Design the fixed half of a hand-folded arm joint on a spraying drone.
- Datum: the tube's axis where it crosses the parting face; "behind" is toward the body.
- Behind the face it holds a carbon tube, 38 outside and 35 inside, that must neither slip nor turn.
- In front, the swinging half bears on the face. Its knuckle, 23.9 high and 9.1 in radius, turns on a 6 mm pin in the plane of the face, 30.5 to one side. Flanged bushes 6 x 8 x 10 are available, with flanges 12 wide and 1 thick.
- The folded arm comes to rest against this part 9.4 behind the pin and 6 farther out.
- A 5 mm lock pin passes 9 behind the hinge pin.
- On the other side, an 8 mm thick hook pulls on a 4 mm dowel 9 behind the face and 27.5 from the axis.
- An 11 mm cable passes through and flexes at the face.
- Bending: 70 N m upward. Wet and dusty; 1,200 a year.

The 70 N m presses the faces together along their top edge and pulls on hinge and hook. The face is 44 mm high, so the pins sit 22 mm below that edge and share about 3.2 kN. Contact on an edge is concentrated, which is why I mill the part from 7075-T6 and anodise it.

The fork's gap is 26 mm: the 23.9 mm knuckle, two 1 mm flanges and 0.1 mm of play. Each prong is 9 mm thick, the length of a bush behind its flange. The back of the slot stops the folded arm.

The tube enters 56 mm. A slit sleeve with a 2 mm wall grips it by two M3 screws. Their ears are on the hinge side, clear of the hook's lever. An M3 cross screw keeps the tube from turning, and flats on the sleeve give it 3 mm of thread. The 35 mm cable bore is rounded to 2 mm at the face, so the cable slides and isn't cut.

The model, in CadQuery:

```python
"""Fold base. x runs outward along the arm, y toward the hinge, z along its pin; the parting face is x = 4, so the brief's datum is (4, 0, 0)."""

import math
import cadquery as cq

CLEAR = {3: 3.4, 4: 4.5, 5: 5.5}  # clearance holes, ISO 273 medium
TUBE_BORE = 38.05
SLEEVE_D, EAR_OUT, EAR_H, EAR_SCREW, EAR_BLEND, SPOT_D, CORNER = 42, 28, 13, 24.5, 6.2, 7, 3.2
SLIT_W, SLIT_SAW, SLIT_FLOOR, SLIT_STOP = 1.6, 50, 17, 24
FOLD_SLEEVE, FOLD_EAR, FOLD_SCREWS, CROSS_SCREW, CROSS_FLAT = 50, 26, (6, 20), 38, 7
BLOCK_L = 28
BLOCK_H = 44
PART_X = 4
CABLE_BORE = 35
CABLE_EDGE = 2
BASE_SEAT = -8
BLOCK_Y, FOLD_MOUTH = SLEEVE_D / 2 + 0.2, BLOCK_L / 2 + FOLD_SLEEVE
HINGE_Y = 30.5
FORK_R = 6.5
FORK_GAP = 26
FORK_FLOOR = 9.4
FORK_EDGE = 6
FORK_BACK = -9.5
FORK_HEEL = -11
FORK_SILL = 20.4
BUSH_D = 8
LOCK_R = 9
LOCK_HOLE = 5.15
LATCH_Y = -27.5
CATCH_X = -5
LUG_R = 5
LUG_H = 20
LUG_GAP = 8.6
LATCH_SEAT = 3.98


def both_sides(half):
    return [*half, *((-x, y) for x, y in reversed(half))]


def pins(points, diameter, height):
    """Round pins along z, centred on the XY plane."""
    return cq.Workplane("XY", origin=(0, 0, -height / 2)).pushPoints(points).circle(diameter / 2).extrude(height)


def sleeve(mouth, length, ear, screws):
    """A round sleeve along x from its mouth, with clamp ears there."""
    radius = SLEEVE_D / 2
    section = cq.Workplane("YZ", origin=(mouth, 0, 0))
    body = (
        section.circle(radius).extrude(length)
        .union(section.center(EAR_OUT / 2, 0).rect(EAR_OUT, EAR_H).extrude(length))
        .edges("|X").edges("<Y").fillet(EAR_BLEND)
    )

    # flats: they seat the cross screw and give it 3 of thread
    flat_y, flat_z = radius * math.cos(math.radians(60)), radius * math.sin(math.radians(60))
    flats = both_sides([(CROSS_FLAT / 2, -BLOCK_H / 2), (flat_y, -flat_z), (flat_y, flat_z), (CROSS_FLAT / 2, BLOCK_H / 2)])
    body = body.union(cq.Workplane("YZ", origin=(mouth, 0, 0)).polyline(flats).close().extrude(length))

    relief = (
        cq.Workplane("XY")
        .box(length - ear, EAR_OUT, 2 * radius, centered=(False, False, True))
        .edges("|Z").edges("<X").edges("<Y").fillet(CORNER)
        .translate((mouth + ear, BLOCK_Y, 0))
    )
    body = body.cut(relief)

    for z in (EAR_H / 2, -EAR_H / 2 - radius):
        body = body.cut(cq.Workplane("XY", origin=(0, 0, z)).pushPoints(screws).circle(SPOT_D / 2).extrude(radius))

    slit = (
        cq.Workplane("XY", origin=(mouth, SLIT_FLOOR + SLIT_SAW / 2, -SLIT_W / 2))
        .slot2D(2 * (length - SLIT_STOP) + SLIT_SAW, SLIT_SAW)
        .extrude(SLIT_W)
    )
    return body.cut(slit)


def bore(start, end, diameter):
    """A bore along x with a lead-in at its start."""
    sign = math.copysign(1, end - start)
    return (
        cq.Workplane("XY")
        .polyline([(start, 0), (start, diameter / 2 + 0.4), (start + 0.4 * sign, diameter / 2), (end, diameter / 2), (end, 0)])
        .close()
        .revolve(360, (0, 0, 0), (1, 0, 0))
    )


# block and sleeve
back, mouth = -BLOCK_L / 2, -FOLD_MOUTH
screws = [(mouth + back_by, EAR_SCREW) for back_by in FOLD_SCREWS]
part = (
    cq.Workplane("XY", origin=((PART_X + back) / 2, 0, 0))
    .box(PART_X - back, 2 * BLOCK_Y, BLOCK_H)
    .union(sleeve(mouth, FOLD_SLEEVE, FOLD_EAR, screws))
    .cut(bore(mouth, BASE_SEAT, TUBE_BORE))
    .cut(cq.Workplane("YZ", origin=(PART_X - FOLD_MOUTH, 0, 0)).circle(CABLE_BORE / 2).extrude(FOLD_MOUTH))
    .edges("%CIRCLE").edges(">X").fillet(CABLE_EDGE)  # the cable slides over it
    .cut(pins(screws, CLEAR[3], BLOCK_H))
    .cut(pins([(-CROSS_SCREW, 0)], 3, BLOCK_H))
)

# the hinge fork; the back of its slot stops the folded arm
fork = (
    cq.Workplane("XY", origin=(0, 0, -BLOCK_H / 2))
    .polyline([
        (PART_X, BLOCK_Y - 1), (PART_X, HINGE_Y + FORK_EDGE), (FORK_BACK, HINGE_Y + FORK_EDGE),
        (FORK_HEEL, BLOCK_Y), (-BLOCK_L / 2, BLOCK_Y), (-BLOCK_L / 2, BLOCK_Y - 1),
    ])
    .close()
    .extrude(BLOCK_H)
    .union(pins([(PART_X, HINGE_Y)], 2 * FORK_R, BLOCK_H))
    .edges(cq.selectors.BoxSelector((FORK_HEEL - 1, BLOCK_Y - 0.2, -1), (PART_X + 1, HINGE_Y + FORK_EDGE + 0.2, 1)))
    .fillet(CORNER)
)
fork_slot = (
    cq.Workplane("XY")
    .box(BLOCK_L, BLOCK_H, FORK_GAP, centered=(False, False, True))
    .edges("|X").fillet(CORNER)
    .translate((PART_X - FORK_FLOOR, FORK_SILL, 0))
)
part = part.union(fork).cut(fork_slot)

# the lugs of the catch pin
lug = (
    cq.Workplane("XY", origin=(CATCH_X, -BLOCK_Y + 0.5, 0))
    .box(2 * (LUG_R + CORNER) + 1, 1, LUG_H)
    .union(cq.Workplane("XY", origin=(CATCH_X, (LATCH_Y - BLOCK_Y) / 2, 0)).box(2 * LUG_R, -BLOCK_Y - LATCH_Y, LUG_H))
    .edges(cq.selectors.BoxSelector((CATCH_X - LUG_R - 0.5, -BLOCK_Y - 0.2, -1), (CATCH_X + LUG_R + 0.5, -BLOCK_Y + 0.2, 1)))
    .fillet(CORNER)
    .union(pins([(CATCH_X, LATCH_Y)], 2 * LUG_R, LUG_H))
)
lug_gap = cq.Workplane("XY", origin=(0, -BLOCK_Y - BLOCK_L / 2, 0)).box(2 * BLOCK_L, BLOCK_L, LUG_GAP)
part = part.union(lug).cut(lug_gap)

part = (
    part.cut(pins([(PART_X, HINGE_Y)], BUSH_D, BLOCK_H))
    .cut(pins([(CATCH_X, LATCH_Y)], LATCH_SEAT, LUG_H))
    .cut(pins([(PART_X - LOCK_R, HINGE_Y)], LOCK_HOLE, BLOCK_H))
)

result = part
```
